- Fixed body of a drone's camera gimbal: hangs on four dampers, holds the controller and carries the yaw joint.
- Datum: yaw axis; z = 0 at the dampers' upper seats; y backward.
- Dampers: necks Ø4 × 1.5 at x ±17.5, y −4.5 and 39.
- Bearings 6 × 10 × 3: z −9.4 to −6.4, and −3.6 to −0.6 with a flange Ø11.2 × 0.6 on top.
- Stator: bore 13, z −8.1 to −4.1.
- Rotor cup below: Ø24.6, bore 23, rim at z −2.1. Stop groove: radius 5.85, z −9.8 to −8.6, middle in front, ends R1 with centres 312° apart.
- Encoder board Ø16.4, underside at z −0.1, two M1.4 screws at x ±7.44, y −1.99.
- Controller board 28.4 × 26.1 × 1, centre y 21.55, underside z 5.6; four leads Ø1.4 run from it to the yaw axis.
- Lid 30.8 × 28.5 over the board, rim at z 7.5: four M1.4 × 8 screws at x ±12.4, y 10.3 and 32.8; its pegs clamp the board.
- Yaw cap over the encoder, underside z 1.9: three M1.4 × 2.5 screws, at x 0, y −9.7 and x ±7.1, y 5.5.
- Loads: 30 N sideways at z −43; 1 N·m against the stop.
- Dusty, dry air. 1,000 a year.

The side push puts 212 N on the lower bearing, so hub, ears and box are one piece of 6061-T6 with no joint between them. It is milled from above and below; 1,000 a year doesn't call for a casting that would need the same bores cut again.

The hub is 12.94 mm outside and 10.02 inside, which leaves a wall of 1.46. A counterbore takes the bearing's flange, so the hanging links rest on metal and not on adhesive. A flat on the seat clocks the stator. The stop lug is milled on the hub's end and reaches 1.0 mm into the groove: 171 N on 1.32 × 1.0 mm is 130 MPa.

At the ears the deck is 1.5 mm thick to suit the dampers' necks, with Ø3.6 eyes that squeeze them. Box walls are 1 mm, the box's floor is 0.8, and four corner posts carry the board. A window 2.2 mm high and 9.4 wide at its narrowest leads the wires to the axis. A thin spigot dips 0.5 mm into the rotor cup against dust.

CAD program (CadQuery, mm):

```python
"""Base. Here z counts from the point where the gimbal's axes cross, 43 below the brief's datum."""

import math
import cadquery as cq

WALL = 1
EDGE, TAPER = 0.3, 0.2  # broken edges and lead-ins; the smaller one is at the mouth of the flange's counterbore
BOND = 0.06  # play of the stator's bonded seat
CORNER, FINE_CORNER = 1.6, 1.1  # inside corners
SCREW_D = 1.4
TAP_DRILL = 1.1
BOSS_D = 2.8
BEARING_OD = 10
BEARING_FLANGE_T = 0.6
COUNTERBORE_D = 11.4
BEARING_PLAY = 0.02
LONG_HUB = 7.8
WEB = 1
SHOULDER = 0.4
HUB_FLAT = 0.25
STACK_AT = 0.3
LARGE_SIZE = dict(hub=13, stack=4, groove_w=2)  # yaw
RIDGE_ID = 10.3
LUG_AT, LUG_ANGLE, LUG_H, LUG_CLEAR = 270, 12, 1.2, 3.5  # stop lug: the angle between the centres of its round ends, and how far to each side the hub has no lead-in
ENCODER_LIFT = 0.5
polar = lambda radius, degrees: (radius * math.cos(math.radians(degrees)), radius * math.sin(math.radians(degrees)))
ENCODER_SCREWS = [polar(7.7, angle) for angle in (195, 345)]  # between two coils
LEAD_HOLE = polar(7.8, 15)
LEAD_HOLE_D = 1.7
DAMPER_X, DAMPER_FRONT, DAMPER_REAR = 17.5, -4.5, 39
DAMPERS = [(side * DAMPER_X, y) for side in (1, -1) for y in (DAMPER_FRONT, DAMPER_REAR)]
PLATE_T = 1.5
EYE_R = 4
EYE_D = 3.6
SEAM = 50.3
DECK_UNDER = 43
BOX_W = 30.8
BOX_FRONT = 7.3
BOX_CORNER = 1.6
BOX_L, BOX_SKIN = 28.5, 0.8
BOX_MID = BOX_FRONT + BOX_L / 2
POST_IN = 3  # lid screws from the box's sides
LID_SCREWS = [(i * (BOX_W / 2 - POST_IN), j * (BOX_L / 2 - POST_IN)) for i in (1, -1) for j in (1, -1)]
LID_THREAD, LID_DRILL = 3.2, 3.8
YAW_D, DISC_UNDER, DISC_TOP = 24.6, 41.4, 42.4
SPIGOT_D, SPIGOT_ID, SPIGOT_H = 22.2, 20.2, 1  # dips into the yaw cup as a labyrinth
NOSE_D, NOSE_W, NOSE_TOP, NOSE_CORNER = 24.4, 19.2, 44.9, 2.5  # the boss over the yaw motor; its front stands 0.1 in
EAR_ROOT = (NOSE_W / 2, 10)  # where a front ear's inner edge aims; its notch is rounded
EAR_SIDE, EAR_BACK = 8, 6  # where the ears leave the box, from its corners
WINDOW_W, WINDOW_D, WINDOW_H, WINDOW_Y, WINDOW_Z = 11, 10, 2.2, 5.6, 44.45  # from the boss into the box
YAW_CAP_SCREWS, YAW_CAP_THREAD, YAW_CAP_DRILL = [(0, -9.7), (-7.1, 5.5), (7.1, 5.5)], 2.2, 2.7
CONTROLLER_UNDER = 48.6
YAW_HUB_END = DISC_TOP - LONG_HUB
ARM_ROOT = 4.2


def tangent(point, centre, radius, side):
    """Where a line from the point touches a circle."""
    dx, dy = point[0] - centre[0], point[1] - centre[1]
    angle = math.atan2(dy, dx) + side * math.acos(radius / math.hypot(dx, dy))
    x, y = polar(radius, math.degrees(angle))
    return centre[0] + x, centre[1] + y


def disc(d, height):
    return cq.Workplane("XY").circle(d / 2).extrude(height)


def round_bosses(room, places, radius, height):
    """A room of this height, less screw bosses that run out to its wall."""
    for x, y in places:
        boss = (
            cq.Workplane("XY")
            .pushPoints([(x * 1.5, y * 1.5)])
            .slot2D(math.hypot(x, y) + BOSS_D, BOSS_D, math.degrees(math.atan2(y, x)))
            .extrude(height)
        )
        room = room.cut(boss)
    return (
        room.faces(">Z").wires().toPending()
        .offset2D(-radius)  # in and out again, which rounds the corners
        .offset2D(radius)
        .extrude(-height, combine=False)
    )


def turned(*points):
    """A solid of revolution about z, from (radius, z) points."""
    return cq.Workplane("XZ").polyline(points).close().revolve(360, (0, 0, 0), (0, 1, 0))


def blind_thread(thread, drilled):
    """An M1.4 hole, downward from z = 0, with the drill's point."""
    point = TAP_DRILL / 2 / math.tan(math.radians(70))
    return turned((0, 0), (SCREW_D / 2, 0), (SCREW_D / 2, -thread), (TAP_DRILL / 2, -thread), (TAP_DRILL / 2, -drilled), (0, -drilled - point))


def ridge_od(motor):
    return motor["hub"] + 0.1


def groove_r(motor):
    return (RIDGE_ID + ridge_od(motor)) / 4


def groove(motor, start, end, height):
    middle = (start + end) / 2
    inner, outer = groove_r(motor) - motor["groove_w"] / 2, groove_r(motor) + motor["groove_w"] / 2
    return (
        cq.Workplane("XY")
        .moveTo(*polar(inner, start))
        .threePointArc(polar(inner, middle), polar(inner, end))
        .tangentArcPoint(polar(outer, end), relative=False)
        .threePointArc(polar(outer, middle), polar(outer, start))
        .tangentArcPoint(polar(inner, start), relative=False)
        .close()
        .extrude(height)
    )


def seat(motor, height, play=BOND):
    """The stator's seat, with its flat."""
    radius = (motor["hub"] - play) / 2
    y = radius - HUB_FLAT
    x = math.sqrt(radius**2 - y**2)
    return (
        cq.Workplane("XY")
        .moveTo(-x, y)
        .threePointArc((0, -radius), (x, y))
        .close()
        .extrude(height)
        .edges("|Z")
        .fillet(CORNER)
    )


def lug(motor):
    """Its ends are as round as the groove's, and bear on their whole width."""
    return (
        seat(motor, LUG_H)
        .cut(disc(RIDGE_ID, LUG_H))
        .intersect(groove(motor, LUG_AT - LUG_ANGLE / 2, LUG_AT + LUG_ANGLE / 2, LUG_H))
    )


def hub(motor, length):
    """The stator's seat with its lead-in, its shoulder, and the stop lug on its end."""
    shoulder = STACK_AT + motor["stack"]
    by_lug = (
        cq.Workplane("XY")
        .box(2 * LUG_CLEAR, motor["hub"], EDGE, centered=(True, False, False))
        .translate((0, -motor["hub"], 0))
    )
    return (
        seat(motor, shoulder)
        .faces("<Z").edges().chamfer(EDGE)
        .union(seat(motor, EDGE).intersect(by_lug))
        .union(disc(motor["hub"] + 2 * SHOULDER, length - shoulder).translate((0, 0, shoulder)))
        .union(lug(motor).translate((0, 0, -LUG_H)))
    )


def hub_holes(length):
    """The bearings' bore with the counterbore for the flange, the encoder's threads and the hole for the motor's leads."""
    bore, flange, seat_z = (BEARING_OD + BEARING_PLAY) / 2, COUNTERBORE_D / 2, length - BEARING_FLANGE_T
    web = cq.Workplane("XY", origin=(0, 0, length - WEB))
    return (
        turned((0, -LUG_H), (bore, -LUG_H), (bore, seat_z - EDGE), (bore + EDGE, seat_z), (flange, seat_z), (flange, length - TAPER), (flange + TAPER, length), (0, length))
        .union(web.pushPoints(ENCODER_SCREWS).circle(SCREW_D / 2).extrude(WEB + ENCODER_LIFT))
        .union(web.pushPoints([LEAD_HOLE]).circle(LEAD_HOLE_D / 2).extrude(WEB + ENCODER_LIFT))
    )


def box_block(height, inset=0):
    """The controller box, or what lies so far inside it."""
    block = cq.Workplane("XY", origin=(0, BOX_MID, 0)).rect(BOX_W - 2 * inset, BOX_L - 2 * inset).extrude(height)
    if inset:
        return block.edges("|Z").fillet(CORNER + WALL + EDGE - inset)
    return block.edges("|Z").chamfer(BOX_CORNER).edges("|Z").fillet(WALL)


def posts(height):
    """The four corner posts that clamp the controller board."""
    return (
        cq.Workplane("XY", origin=(0, BOX_MID, 0))
        .rarray(BOX_W - BOSS_D, BOX_L - BOSS_D, 2, 2)
        .rect(2 * POST_IN, 2 * POST_IN)
        .extrude(height)
        .edges("|Z")
        .fillet(BOSS_D / 2)
    )


def box_room(height):
    return (
        cq.Workplane("XY", origin=(0, BOX_MID, 0))
        .rect(BOX_W - 2 * WALL, BOX_L - 2 * WALL)
        .extrude(height)
        .cut(posts(height))
        .edges("|Z")
        .edges("<X or >X or <Y or >Y")
        .fillet(CORNER)
    )


def nose(height, inset=0, back=BOX_FRONT):
    """The boss over the yaw motor: the motor's circle between two flats."""
    radius, x = NOSE_D / 2 - inset, NOSE_W / 2 - inset
    y = -math.sqrt(radius**2 - x**2)
    return (
        cq.Workplane("XY")
        .moveTo(-x, back)
        .lineTo(-x, y)
        .threePointArc((0, -radius), (x, y))
        .lineTo(x, back)
        .close()
        .extrude(height)
        .edges("|Z")
        .edges("<Y")
        .fillet(max(NOSE_CORNER - inset, CORNER))
    )


def deck(height):
    """The plate under the box, with its four damper ears and the boss."""
    front, rear, back = (DAMPER_X, DAMPER_FRONT), (DAMPER_X, DAMPER_REAR), BOX_FRONT + BOX_L
    side_front, side_rear, end = (BOX_W / 2, BOX_FRONT + EAR_SIDE), (BOX_W / 2, back - EAR_SIDE), (BOX_W / 2 - EAR_BACK, back)
    half = (
        cq.Workplane("XY")
        .moveTo(0, EAR_ROOT[1])
        .lineTo(*EAR_ROOT)
        .lineTo(*tangent(EAR_ROOT, front, EYE_R, 1))
        .tangentArcPoint(tangent(side_front, front, EYE_R, -1), relative=False)
        .lineTo(*side_front)
        .lineTo(*side_rear)
        .lineTo(*tangent(side_rear, rear, EYE_R, 1))
        .tangentArcPoint(tangent(end, rear, EYE_R, -1), relative=False)
        .lineTo(*end)
        .lineTo(0, back)
        .close()
        .extrude(height)
    )
    roots = (side_front[1], side_rear[1], back)
    return (
        half.mirror("YZ", union=True)
        .union(nose(height, back=EAR_ROOT[1]))
        .edges("|Z")
        .filter(lambda e: abs(e.Center().y - EAR_ROOT[1]) < 1e-3)
        .fillet(FINE_CORNER)
        .edges("|Z")
        .filter(lambda e: min(abs(e.Center().y - y) for y in roots) < 1e-3)
        .fillet(ARM_ROOT)
    )


spigot = cq.Workplane("XY").circle(SPIGOT_D / 2).circle(SPIGOT_ID / 2).extrude(SPIGOT_H)
under_deck = deck(DECK_UNDER - DISC_TOP).intersect(disc(YAW_D, DECK_UNDER - DISC_TOP))
base = (
    deck(PLATE_T).translate((0, 0, DECK_UNDER))
    .union(box_block(SEAM - DECK_UNDER).translate((0, 0, DECK_UNDER)))
    .union(nose(NOSE_TOP - DISC_TOP).translate((0, 0, DISC_TOP)))
    .union(under_deck.translate((0, 0, DISC_TOP)))
    .union(disc(YAW_D, DISC_TOP - DISC_UNDER).translate((0, 0, DISC_UNDER)))
    .union(spigot.translate((0, 0, DISC_UNDER - SPIGOT_H)))
    .union(hub(LARGE_SIZE, LONG_HUB).translate((0, 0, YAW_HUB_END)))
)

# the box
base = base.cut(box_room(SEAM).translate((0, 0, DECK_UNDER + BOX_SKIN)))
base = base.cut(box_block(SEAM, WALL).translate((0, 0, CONTROLLER_UNDER)))
for x, y in LID_SCREWS:
    base = base.cut(blind_thread(LID_THREAD, LID_DRILL).translate((x, y + BOX_MID, CONTROLLER_UNDER)))

# the yaw encoder's room, with the two bosses of the encoder board and posts that rise to its top, and its window into the box
lifted = DISC_TOP + ENCODER_LIFT
encoder_floor = round_bosses(nose(ENCODER_LIFT, WALL), [*ENCODER_SCREWS, *YAW_CAP_SCREWS], FINE_CORNER, ENCODER_LIFT)
encoder_room = round_bosses(nose(NOSE_TOP - lifted, WALL), YAW_CAP_SCREWS, FINE_CORNER, NOSE_TOP - lifted)
base = base.cut(encoder_floor.translate((0, 0, DISC_TOP)))
base = base.cut(encoder_room.translate((0, 0, lifted)))
base = base.cut(hub_holes(LONG_HUB).translate((0, 0, YAW_HUB_END)))
for x, y in YAW_CAP_SCREWS:
    base = base.cut(blind_thread(YAW_CAP_THREAD, YAW_CAP_DRILL).translate((x, y, NOSE_TOP)))
window = cq.Workplane("XY", origin=(0, WINDOW_Y, WINDOW_Z - WINDOW_H / 2)).slot2D(WINDOW_W, WINDOW_D).extrude(WINDOW_H)
base = base.cut(window)
base = base.cut(cq.Workplane("XY", origin=(0, 0, DECK_UNDER)).pushPoints(DAMPERS).circle(EYE_D / 2).extrude(PLATE_T))

result = base
```
